- Supports the left end of an arm drive's bed inside a sheet-steel tower. Datum: x from the tower's left wall inwards, y from its front wall to the rear, z = 0 at the bed's underside.
- The wall is 1.2 mm stainless 304. The tower is 138 mm deep inside.
- The bed's front edge is at y = 16.8. Two M5 screws come down through it at x = 26.8, y = 27.8 and 88.8; they are tightened from above, with no tool on their nuts.
- Two roller posts of 12 mm diameter stand on z = 0 at x = 24.8, each with an M5 thread in its foot. The front one is at y = 9.8. The rear one must adjust from y = 117.8 to 124.8 to tension a band.
- Load: 82 N down, acting 295 mm in front of the front wall.
- Humid air, some splashes.
- Yearly need: 300.

The load hangs far out in front, so the bed tips about its front edge. The rear screw, 72 mm behind that edge, pulls up with 82 × 312 / 72 = 355 N, and the edge presses down with 437 N.

An angle of 304 sheet takes this into the wall. Its shelf is 40 mm wide and 131 mm long, and a 25 mm flange below gives the weld its length. The press of 437 N acts 20.8 mm from the bend; on the front half of a 3 mm shelf that is about 93 MPa. In 1.5 mm it would be four times as much and would yield.

Two 6.4 mm holes take clinch nuts for the bed's screws, so no spanner has to hold a nut below. The front post has a plain 5.5 mm hole. The rear one has a slot with 7 mm between its end centres, so the post slides to tension the band.

One laser-cut blank and one bend make it.

The part in CadQuery (millimetres):

```python
"""Left bed bracket, drawn as the right one and mirrored at the end.

x = 0 is the tower's middle, 290.8 from the inside of the left wall; y = 0 is the shelf's middle, 67.8 behind the inside of the front wall; z = 0 is the bed's underside.
"""

import cadquery as cq

THIN = 1.2
WIDTH = 584
BAND_TAKE_UP = (-5, 2)
ROLLER_X = 266
ROLLER_Y = (305, 418)
BRACKET_Y = 363
BRACKET_W = 40
BRACKET_L = 131
BRACKET_H = 25
BRACKET_T = 3
BED_SCREWS = [(x, y) for x in (-264, 264) for y in (323, 384)]
CLEAR = {3: 3.4, 4: 4.5, 5: 5.5, 6: 6.6}
CLINCH = {4: (5.4, 7.9, 2), 5: (6.4, 8.7, 2), 6: (8.7, 11, 4)}  # hole, body, height

BRACKET_POSTS = [(ROLLER_X, y - BRACKET_Y) for y in ROLLER_Y]

x = WIDTH / 2 - THIN
bend = 2 * BRACKET_T  # outer radius; the inner one is BRACKET_T

bracket = (
    cq.Workplane("XZ")
    .moveTo(x, -BRACKET_H)
    .lineTo(x, -bend)
    .tangentArcPoint((x - bend, 0), relative=False)
    .lineTo(x - BRACKET_W, 0)
    .lineTo(x - BRACKET_W, -BRACKET_T)
    .lineTo(x - bend, -BRACKET_T)
    .tangentArcPoint((x - BRACKET_T, -bend), relative=False)
    .lineTo(x - BRACKET_T, -BRACKET_H)
    .close()
    .extrude(BRACKET_L / 2, both=True)
)

bracket = (
    bracket.copyWorkplane(cq.Workplane("XY"))
    .pushPoints(BRACKET_POSTS[:1])
    .circle(CLEAR[5] / 2)
    .cutBlind(-BRACKET_T)
    .pushPoints([(ROLLER_X, BRACKET_POSTS[1][1] + sum(BAND_TAKE_UP) / 2)])
    .slot2D(BAND_TAKE_UP[1] - BAND_TAKE_UP[0] + CLEAR[5], CLEAR[5], 90)
    .cutBlind(-BRACKET_T)
    .pushPoints([(u, y - BRACKET_Y) for u, y in BED_SCREWS[2:]])
    .circle(CLINCH[5][0] / 2)
    .cutBlind(-BRACKET_T)
)

result = bracket.mirror("YZ")
```
